A camera tilts between two hanging arms. Each arm ends in a housing: one holds the drive, the other a bearing and an encoder. One part for both ends is wanted, 40 a year. Measure from the tilt axis.

- Arm: tube of 40 x 30 mm outside and 36 x 26 mm inside, up to 0.5 mm off size, ending 36 mm above the axis. M4 screws from front and back at 46 and 68 mm.
- Drive, on the outer face: 60 mm square flange, four M4 screws 48 mm apart each way, and a 41.95 mm nose reaching 28 mm in. Peak torque 11 N·m.
- Encoder, on the outer face of the other end: same square and screws.
- Bearing 47 x 12 mm, entered from the inner side, 2 mm below the face.
- Two tilt buffers on 6 mm pins, 10 mm long, on the drive's inner face, 24 mm ahead of the axis and 24 mm above and below it.
- The camera's side plate turns 4 mm from the inner face.
- Outdoor use.

Drive and encoder share one screw square, so a single shape can serve both ends. It is milled from 6061-T6.

The block is 60 mm wide and 30 mm thick, flush with the tube. A 42 mm bore goes right through for the drive's nose. From the inner side it widens to a 47 mm press seat, 14 mm deep. The step between them is the bearing's shoulder, and on the drive side the seat stays unused.

Four M4 threads, 12 mm deep, take the flange. At 11 N·m each carries about 80 N. The buffer pins' holes lie opposite two of these threads, 11 mm deep, and about 5 mm of metal stays between them. At that radius of 34 mm, 11 N·m presses on a pin with 325 N.

The spigot is 35.5 x 25.5 mm and 42 mm long, with 0.5 mm left for the tube's tolerance. A blind 18 mm bore lightens it by about 27 g and leaves nearly 9 mm of thread for each screw.

The model, in OpenSCAD:

```openscad
// Housing for the drive or for the bearing and encoder. The origin is on the tilt axis, midway through the block; y points up and z to the outer face.

$fn = 96;
eps = 0.01;

LEAD = 0.5;
PRESS = 0.02;
TUBE_PLAY = 0.5;  // what an extruded tube strays, with its powder coat
PITCH = 0.7;  // M4
STOP_D = 6;
STOP_L = 10;
TUBE = 40;
WALL = 2;
BIG_BEARING = [25, 47, 12];  // 6005-2RS: bore, outside diameter, width
YOKE_W = 30;
TILT_BLOCK = 60;
TILT_BLOCK_UP = 36;
TILT_BLOCK_R = 8;
TILT_SPIGOT = 42;
TILT_SPIGOT_SCREWS = [10, 32];
TILT_FACE_SCREWS = 48;
TILT_NOSE_D = 42;
IDLER_SEAT = 14;
TILT_SPIGOT_BORE = 18;
SIDES = [-1, 1];

half = YOKE_W / 2;
wide = TUBE - 2 * WALL - TUBE_PLAY;
thick = YOKE_W - 2 * WALL - TUBE_PLAY;
spigot_r = 2;

// A hole that runs down the z axis from the origin.
module bore(d, depth, lead = 0) {
    rotate_extrude()
        polygon([
            [0, -depth],
            [d / 2, -depth],
            [d / 2, -lead],
            [d / 2 + lead + eps, eps],
            [0, eps]
        ]);
}

// A blind thread, with the core hole three pitches deeper.
module tapped(size, depth) {
    bore(size, depth);
    bore(size - PITCH, depth + 3 * PITCH);
}

module rounded_rectangle(across, along, r) {
    offset(r = r)
        square([across - 2 * r, along - 2 * r], center = true);
}

// The end of the spigot, with z pointing out of it.
module at_tip() {
    translate([0, TILT_BLOCK_UP + TILT_SPIGOT, 0])
        rotate([-90, 0, 0])
            children();
}

module block() {
    translate([0, 0, -half])
        linear_extrude(YOKE_W)
            hull() {
                for (s = SIDES)
                    translate([s * (TILT_BLOCK / 2 - TILT_BLOCK_R), TILT_BLOCK_R - TILT_BLOCK / 2])
                        circle(r = TILT_BLOCK_R);
                translate([-TILT_BLOCK / 2, 0])
                    square([TILT_BLOCK, TILT_BLOCK_UP]);
            }
}

module spigot() {
    at_tip()
        translate([0, 0, -TILT_SPIGOT - eps])
            hull() {
                linear_extrude(TILT_SPIGOT + eps - LEAD)
                    rounded_rectangle(wide, thick, spigot_r);
                linear_extrude(TILT_SPIGOT + eps)
                    rounded_rectangle(wide - 2 * LEAD, thick - 2 * LEAD, spigot_r - LEAD);
            }
}

module housing() {
    difference() {
        union() {
            block();
            spigot();
        }

        at_tip()
            bore(TILT_SPIGOT_BORE, TILT_SPIGOT - 2);

        translate([0, 0, -half])
            rotate([0, 180, 0])
                bore(BIG_BEARING[1] - PRESS, IDLER_SEAT, LEAD);

        translate([0, 0, half])
            bore(TILT_NOSE_D, YOKE_W, LEAD);

        for (i = SIDES, j = SIDES)
            translate([i * TILT_FACE_SCREWS / 2, j * TILT_FACE_SCREWS / 2, half])
                tapped(4, 12);

        // ahead of the axis on the drive side, the lower one first
        for (j = SIDES)
            translate([-TILT_FACE_SCREWS / 2, j * TILT_FACE_SCREWS / 2, -half])
                rotate([0, 180, 0])
                    bore(STOP_D - PRESS, STOP_L + 1, LEAD);

        for (s = SIDES, y = TILT_SPIGOT_SCREWS)
            translate([s * wide / 2, TILT_BLOCK_UP + y, 0])
                rotate([0, s * 90, 0])
                    bore(4, wide / 2);
    }
}

housing();
```
